- Needed: the large gear between a robot's swing motor and its hollow reducer.
- Datum: the end face of the reducer's input shaft. The shaft is 170 mm across outside with a 126 bore. It stands 4 mm proud of the reducer's case, and its end has six M8 threads on a 148 circle.
- The motor's pinion has 32 teeth of module 2.5 and lies 175 mm from the axis. Its teeth reach from 1 mm below the datum to 24 above.
- A fixed cable tube, 114.3 mm across, passes through the middle.
- The ceiling is 29 mm above the datum.
- Torque at this gear: 81 N m steady, 243 peak, in both directions.
- Runs in grease. 500 a year.

Centres of 175 mm and a 32-tooth pinion fix the wheel at 108 teeth, 275 mm across the tips. The free choices are how it sits on the shaft and how wide it is.

The teeth are 22 mm wide, inside the pinion's 25, so small errors in height don't matter. At peak they carry 243 / 0.135 = 1,800 N. Case-hardened 16MnCr5 gives them a hard skin on a tough core. The blank is turned, hobbed and hardened, and the seat is then ground.

A recess 170 mm across and 3 deep centres the wheel on the outside of the shaft, 1 mm clear of the case. Six M8 screws hold it by friction, with heads sunk 10 mm so that nothing stands above the teeth. The 126 bore continues the shaft's own and clears the cable tube by almost 6 mm all round.

CAD program (FreeCAD, mm):

```python
"""Swing wheel. z = 0 is the end of the reducer's case, and up is toward -z: the shaft's end face lies at z = -4, and the wheel's top at -26."""

import math
import FreeCAD as App
import Part
from FreeCAD import Vector

LEAD_IN = 0.5
CLEARANCE = {3: 3.4, 4: 4.5, 5: 5.5, 6: 6.6, 8: 9, 10: 11, 12: 13.5, 16: 17.5, 20: 22}
COUNTERBORE = {5: 10, 6: 11, 8: 15, 10: 18, 12: 20, 16: 26, 20: 33}

SHAFT = 170
HOLLOW = 126
MODULE = 2.5
TEETH = 108
BACKLASH = 0.05


def polar(radius, angle, z=0):
    return Vector(radius * math.cos(math.radians(angle)), radius * math.sin(math.radians(angle)), z)


def circle(d, count, z=0):
    return [polar(d / 2, 360 * k / count, z) for k in range(count)]


def turned(profile):
    """A turned body along z, from a profile of (diameter, z)."""
    points = [Vector(d / 2, 0, z) for d, z in profile]
    face = Part.Face(Part.makePolygon(points + points[:1]))
    return face.revolve(Vector(0, 0, 0), Vector(0, 0, 1), 360)


def drilled(body, size, head, grip, spots, sunk):
    """Clearance holes for a set of screws, counterbored."""
    tools = []
    for spot in spots:
        tools.append(Part.makeCylinder(COUNTERBORE[size] / 2, sunk + 1, Vector(spot.x, spot.y, head - sunk - 1)))
        tools.append(Part.makeCylinder(CLEARANCE[size] / 2, grip + 2, Vector(spot.x, spot.y, head - 1)))
    return body.cut(tools)


def flank(module, teeth, backlash, count):
    """Points (radius, angle from the tooth's middle) of a 20 degree involute flank, from root to tip."""
    pitch, involute = module * teeth / 2, lambda angle: math.tan(angle) - angle
    base, root = pitch * math.cos(math.radians(20)), pitch - 1.25 * module
    half = (math.pi * module / 2 - backlash) / (2 * pitch) + involute(math.radians(20))
    radii = [root + 2.3 * module * k / (count - 1) for k in range(count)]
    return [(r, math.degrees(half - involute(math.acos(min(base / r, 1))))) for r in radii]


def hobbed(blank, module, teeth, span):
    """Cuts spur teeth in a turned blank; one tooth stands on +x."""
    side = flank(module, teeth, BACKLASH, 6)
    flanks = [[polar(r, 360 * k / teeth + sign * a, span[0]) for r, a in side[::-sign]] for k in range(teeth) for sign in (-1, 1)]
    edges = []
    for one, other in zip(flanks, flanks[1:] + flanks[:1]):
        curve = Part.BSplineCurve()
        curve.interpolate(one)
        edges += [curve.toShape(), Part.LineSegment(one[-1], other[0]).toShape()]
    height = span[1] - span[0]
    gear = Part.Face(Part.Wire(edges)).extrude(Vector(0, 0, height))
    gaps = Part.makeCylinder(side[-1][0] + module, height, Vector(0, 0, span[0])).cut(gear)
    return blank.cut(gaps)


def tip_d(module, teeth):
    return module * (teeth + 2)


def make_swing_wheel():
    tip, hub, edge = tip_d(MODULE, TEETH), SHAFT + 14, LEAD_IN
    outer = [
        (tip - 2 * edge, -26), (tip, -26 + edge), (tip, -4 - edge), (tip - 2 * edge, -4),
        (hub, -4), (hub, -1 - edge), (hub - 2 * edge, -1),
    ]
    inner = [
        (HOLLOW + 2 * edge, -26), (HOLLOW, -26 + edge), (HOLLOW, -4 - edge), (HOLLOW + 2 * edge, -4),
        (SHAFT, -4), (SHAFT, -1 - edge), (SHAFT + 2 * edge, -1),
    ]
    wheel = turned(outer + inner[::-1])
    # The blank's seam goes in a gap, so that every tooth's tip stays whole
    wheel.rotate(Vector(0, 0, 0), Vector(0, 0, 1), 180 / TEETH)
    wheel = hobbed(wheel, MODULE, TEETH, (-26, -4))
    return drilled(wheel, 8, -16, 12, circle(148, 6), sunk=10)


result = make_swing_wheel()
Part.show(result)
```
